- A washable arm pad lies in a metal cuff and overhangs it. This part holds the pad's rear rim down, and the wearer peels the pad off by it.
- Datum: the middle of the cuff's underside, with x along the arm to the rear.
- The cuff's edge is at x = 66; loop tape is stuck to its underside.
- The pad's rim ends at x = 79. Its cloth edging, to which the part is sewn, lies 1 mm higher than the cuff's underside.
- A second tape comes from the front and stops 6 short of the middle.
- It is pulled by gloved fingers and opened for every wash; sweat and dust.
- 600 a year.

Peeling by hand, many times over, suits hook tape: it needs no tool and grips the loop tape that is already there. I take it 25 wide and 1 thick, cut to length by laser, which seals the ends.

It starts at x = 6, so it stays clear of the front tape, and lies flat under the cuff for about 60 mm. That gives 60 × 25 = 1,500 mm² of grip. Just past the cuff's edge it steps up 1 mm to the pad's edging, where it is sewn. Without that step the seam would pull the rim down over the metal edge.

It then runs 24 mm beyond the pad's rim and turns slightly away from it. This loose end is what a gloved finger catches. In all the tape is about 97 long, a plain straight strip.

The hooks face up, to grip the cuff, so on a plain loose end 24 × 25 mm of them would lie bare toward the wearer's arm. They would scratch skin and snag sleeves and knitted gloves. So a piece of soft cloth 25 wide, 24 long and 1 thick is sewn over the hooks, from the pad's rim to the tape's end. It butts against the pad's edging, and makes the loose end 2 thick.

The part in CadQuery (millimetres):

```python
"""Rear pad tape, in its shape as worn. x = 0 is its inner end, 6 from the middle of the cuff's underside; z = 0 is that underside, and z points down."""

import cadquery as cq

EDGE = 0.5  # so far past the cuff's edge the tape runs on flat
SHELL_T = 2
SHELL_WIDTH, CUFF_WIDTH = 132, 158
PAD_TAPE_FROM, PAD_TAPE_STEP, PAD_TAPE_END = 6, 4, (24, 2)  # under the shell, from its middle; the rear one's loose end, out and down
NARROW = 25
WEB_T = 1
CLOTH_T = 1
TIGHT, SNUG = 1.5, 3  # least radius of a strap and of a doubled one
END_BEND = 10

HALF = WEB_T / 2

shell, pad, step = SHELL_WIDTH / 2 - PAD_TAPE_FROM, CUFF_WIDTH / 2 - PAD_TAPE_FROM, SHELL_T - CLOTH_T
section = [
    (0, HALF),
    (shell + EDGE, HALF),
    (shell + EDGE + PAD_TAPE_STEP, HALF - step),
    (pad + SNUG, HALF - step),
    (pad + PAD_TAPE_END[0], PAD_TAPE_END[1]),
]


def beside(lift):
    """The corners of a line that runs beside the tape's middle line, at a distance toward +z."""
    spots = [cq.Vector(*p) for p in section]
    ways = [(b - a).normalized() for a, b in zip(spots, spots[1:])]
    faces = [cq.Vector(-way.y, way.x) for way in ways]
    corners = []
    for spot, before, after in zip(spots, [faces[0], *faces], [*faces, faces[-1]]):
        corner = spot + (before + after) * (lift / (1 + before.dot(after)))
        corners.append((corner.x, corner.y))
    return corners


top, under, cover = beside(HALF), beside(-HALF), beside(-HALF - CLOTH_T)

# Soft cloth over the loose end's hooks: from the pad's rim, which is SNUG before the last bend, to the tape's end.
# The hooks are on the underside, toward the arm.
rim = [(pad, under[3][1]), (pad, cover[3][1])]

result = (
    cq.Workplane("XZ")
    .polyline([*under[:3], *rim, *cover[3:], *reversed(top)])
    .close()
    .extrude(NARROW / 2, both=True)
)

bends = [
    (top[1], TIGHT + HALF),
    (under[1], TIGHT - HALF),
    (top[2], TIGHT - HALF),
    (under[2], TIGHT + HALF),
    (top[3], END_BEND - HALF),
    (cover[3], END_BEND + HALF + CLOTH_T),
]
for (x, z), radius in bends:
    result = result.edges("|Y").edges(cq.selectors.NearestToPointSelector((x, 0, z))).fillet(radius)
```
